- Job: cover and guide the wires where they leave a drone's electronics bay and run out along an arm.
- Datum: a point on the flat deck, on the arm's centre line; u runs outward.
- Two M4 threads lie below the deck at u = 0, 16 mm to either side.
- Wires: two of 4 mm, 4.3 mm either side of the centre line, and a thin twisted set between them. They come down from the bay, lie about 4 mm above the deck from u = -28 on, and leave outward.
- A braided sleeve, 27 mm wide and 11 high, starts at u = 9.
- A standoff, 7 mm across flats, stands at u = -44, 16 mm to one side.
- Load: screw preload, handling and the tug of the wires.
- Outdoors, in sun and damp; 4,000 a year.

The cap is a dome that steps down to a collar. The dome is 17 mm high and 35 wide. The collar is 11 mm high and ends at u = 8, just short of the sleeve.

At 4,000 a year it is injection moulded in glass-filled nylon, with 2 mm walls in the dome and 4° of draft. A tunnel 19 mm wide and 8.5 high runs right through at deck level. It clears the wires, which span 12.6 mm, and the same core forms tunnel and dome.

A foot 44 mm wide and 4 mm thick spreads under the two screws. Nylon creeps under a steady preload, so each hole is 5.95 mm, for a pressed-in 6 mm steel sleeve as long as the foot is thick.

CAD program (build123d, mm):

```python
"""Corner cap. A moulded shell over the wires that go out along an arm: a dome that steps down to a collar, on a foot under two screws. Its origin lies between them."""

from build123d import *

LIMITER_D, LIMITER_L, LIMITER_PRESS = 6, 4, 0.05  # steel sleeves take a screw's preload through a moulding
BOLT_OUTER = 108
BOLT_V = 16
LOBE_U = 116
CORNER_FOOT, CORNER_COLLAR, CORNER_DOME = (86, 115, 44, LIMITER_L, 8, 1.2), (92, 116, 23.5, 11, 4, 4), (78, 103, 35, 17, 11, 6)
CORNER_WALL, CORNER_DRAFT, TUNNEL_W, TUNNEL_H = 2, 4, 19, 8.5
ON_FLOOR = (Align.CENTER, Align.CENTER, Align.MIN)


def drafted(plan, z, height, draft, edge=0):
    """A plan at that level, raised with draft, and its top edge rounded."""
    with BuildPart(mode=Mode.PRIVATE) as lump:
        extrude(Pos(0, 0, z) * plan, height, dir=(0, 0, 1), taper=draft)
        if edge:
            fillet(lump.faces().sort_by(Axis.Z)[-1].edges(), edge)
    return lump.part


def pad(u_from, u_to, width, radius):
    """A rounded rectangle on the X axis."""
    with BuildSketch(mode=Mode.PRIVATE) as plan:
        with Locations(((u_from + u_to) / 2, 0)):
            RectangleRounded(u_to - u_from, width, radius)
    return plan.sketch


def corner_step(step, wall=0):
    """One step of a corner cap, or the room inside it."""
    u_from, u_to, width, height, radius, edge = step
    return drafted(pad(u_from + wall - BOLT_OUTER, u_to - wall - BOLT_OUTER, width - 2 * wall, radius - wall), 0, height - wall, CORNER_DRAFT, max(edge - wall - 1, 1))


def corner_body():
    with BuildPart() as body:
        for step in (CORNER_DOME, CORNER_COLLAR, CORNER_FOOT):
            add(corner_step(step))
    return body.part


with BuildPart() as cap:
    add(corner_body())
    add(corner_step(CORNER_DOME, CORNER_WALL), mode=Mode.SUBTRACT)
    add(drafted(pad(-LOBE_U / 2, LOBE_U / 2, TUNNEL_W, 6), 0, TUNNEL_H, CORNER_DRAFT, 2), mode=Mode.SUBTRACT)
    with GridLocations(0, 2 * BOLT_V, 1, 2):
        Cylinder((LIMITER_D - LIMITER_PRESS) / 2, LIMITER_L, align=ON_FLOOR, mode=Mode.SUBTRACT)

result = cap.part
```
